Two-axis handling arms hang under hollow steel beams, 160 mm wide with 12 mm corner radii, that are part of a large welded frame; this part gives each arm a true, repeatable seat on the beam's underside. From the seat's centre, four M10 screws come down through 12 mm bores in the beam at ±60 mm along it and ±55 mm across, and two 6 mm dowels stand 8 mm proud of the arm's top plate at ±60 mm on the centre line. The arm and its load weigh 46 kg and its drive reacts with up to 433 N m about the beam's length; thirty seats are needed a year, for dry indoor use.

A welded frame doesn't stay flat enough to align an arm, so the seat has to be made true after welding. The pad is laser-cut from S235 thicker than needed, welded under the beam, then faced to 10 mm and reamed in place.

It measures 160 x 148 mm. The long edges stop 6 mm inside the beam's sides, under the corner radius, which leaves a groove for the weld.

Two reamed 6.05 mm holes take the dowels. They go right through, so 8 mm of dowel can't bottom in 10 mm of plate. With 0.05 mm of play over 120 mm, the arm can turn by only about 0.02°. The dowels locate, so the M10 screws get free 12 mm holes that match the bores above. At peak torque each loaded screw takes 433 / 0.11 / 2 = 2 kN.

The part in OpenSCAD (millimetres):

```openscad
// Arm pad. x runs along the beam; the seat is the underside, z = 0, and its centre lies at x = 185, y = 0.
// rough: what is left on its seat until it has been welded.

$fn = 96;
eps = 0.01;

SLEEVE_D = 20;
ARM_PAD = [105, 265, -74, 74];  // each arm's seat, faced after welding
ARM_PAD_T = 10;
ROOF_SCREWS = [for (x = [125, 245], y = [-55, 55]) [x, y]];
ROOF_DOWELS = [for (x = [125, 245]) [x, 0]];
DOWEL_PLAY = 6.05;

rough = 0;

// Holes through the whole thickness of the pad.
module drill(points, d) {
    for (p = points)
        translate([p[0], p[1], -rough - eps])
            cylinder(d = d, h = ARM_PAD_T + rough + 2 * eps);
}

module panel(u0, u1, v0, v1, radius) {
    translate([u0 + radius, v0 + radius])
        offset(r = radius)
            square([u1 - u0 - 2 * radius, v1 - v0 - 2 * radius]);
}

difference() {
    translate([0, 0, -rough])
        linear_extrude(height = ARM_PAD_T + rough)
            panel(ARM_PAD[0], ARM_PAD[1], ARM_PAD[2], ARM_PAD[3], 6);
    drill(ROOF_SCREWS, SLEEVE_D - 8);
    if (rough == 0)
        drill(ROOF_DOWELS, DOWEL_PLAY);
}
```
